A torch-cleaning unit rides at the front of a welding robot's carriage. It leans 29° away from the robot, so that the torch can dip into it. We need the support below it, 200 a year.

It stands on the level top of a 100 x 100 x 4 square tube with 8 mm outside corner radii, which runs along x. A 40 mm hole in that top, on the support's axis, lets up one air hose and one cable. At the upper end sits a shelf 6 mm thick. The plane of its underside crosses the axis 196 mm above the tube, and its upward normal leans 29° toward -x. A 36 mm hole in the shelf passes the lines on.

The unit weighs 14 kg, with its centre about 140 mm toward -x from the axis and 320 mm above the tube. The carriage brakes at 2.7 m/s². Spatter falls here.

Hose and cable have to get from one hole to the other, and spatter shouldn't reach them. So the support is a tube, and the lines run inside it.

The tube below limits its width: 100 mm less two 8 mm corners leaves an 84 mm flat. An 80 x 80 section stands wholly on that flat and can be welded all round. With a 4 mm wall it is 72 mm inside, well round the 40 mm hole.

Strength hardly matters. The weight gives 14 x 9.81 x 0.14 = 19 N m and braking 14 x 2.7 x 0.32 = 12 N m. On a section modulus of about 27,800 mm³ that is 1.1 MPa.

The lean is made by the saw. The foot is cut square and the top mitred at 29°, so that it is 196 mm long on its axis, 174 on the low side and 218 on the high one. The shelf then lies flat on the cut, with no wedge or bracket. It is S355, painted after welding.

CAD program (build123d, mm):

```python
"""Cleaner post."""

from build123d import *

UP = (0, 0, 1)
PX = (1, 0, 0)
PY = (0, 1, 0)
NY = (0, -1, 0)
CUT = Mode.SUBTRACT


def both(size):
    return (-size, size)


def outline(points, plane=Plane.XY):
    """A closed sketch through corners (x, y) or (x, y, radius)."""
    with BuildSketch() as sketch:
        with BuildLine():
            Polyline(*[p[:2] for p in points], close=True)
        make_face()
        for radius in {p[2] for p in points if len(p) > 2 and p[2]}:
            corners = [Vector(p[:2]) for p in points if len(p) > 2 and p[2] == radius]
            fillet([v for v in sketch.vertices() if any((Vector(v) - c).length < 1e-4 for c in corners)], radius)
    return plane * sketch.sketch


def rectangle(x0, x1, y0, y1, r=0):
    return [(x0, y0, r), (x1, y0, r), (x1, y1, r), (x0, y1, r)]


def across(axis, at=0):
    """The sketch plane square to an axis: (y, z) across x, (x, z) across y, (x, y) across z."""
    return {"x": Plane((at, 0, 0), PY, PX), "y": Plane((0, at, 0), PX, NY), "z": Plane((0, 0, at), PX, UP)}[axis]


def prism(axis, start, end, points, mode=Mode.ADD):
    extrude(outline(points, across(axis, start)), end - start, dir={"x": PX, "y": PY, "z": UP}[axis], mode=mode)


def hollow_section(axis, start, end, w, h, wall):
    """EN 10219 hollow section: the outside corners have twice the wall as their radius."""
    prism(axis, start, end, rectangle(*both(w / 2), *both(h / 2), 2 * wall))
    prism(axis, start, end, rectangle(*both(w / 2 - wall), *both(h / 2 - wall), wall), CUT)


TUBE_HEIGHT = 200
TUBE_BOTTOM = 55
TUBE_TOP = TUBE_BOTTOM + TUBE_HEIGHT
CHAIN_HEIGHT = 56
CHAIN_RADIUS = 145
GLIDE_T = 3
CHAIN_LOW = TUBE_TOP + GLIDE_T + CHAIN_HEIGHT / 2
CHAIN_HIGH = CHAIN_LOW + 2 * CHAIN_RADIUS
DECK_Z = 440
BOOM = (100, 100, 4)
CHAIN_BOX = (160, 100, 4)
BOOM_Z = CHAIN_HIGH - CHAIN_HEIGHT / 2 - CHAIN_BOX[2] + CHAIN_BOX[1] / 2 - DECK_Z
POST = (80, 80, 4)
POST_TOP = 400
CLEANER_LEAN = 29
POST_HEIGHT = POST_TOP - BOOM_Z - BOOM[1] / 2

with BuildPart() as part:
    hollow_section("z", 0, POST_HEIGHT + POST[0], *POST)
    split(bisect_by=Plane(Pos(0, 0, POST_HEIGHT) * Rot(0, -CLEANER_LEAN, 0)), keep=Keep.BOTTOM)

result = part.part
```
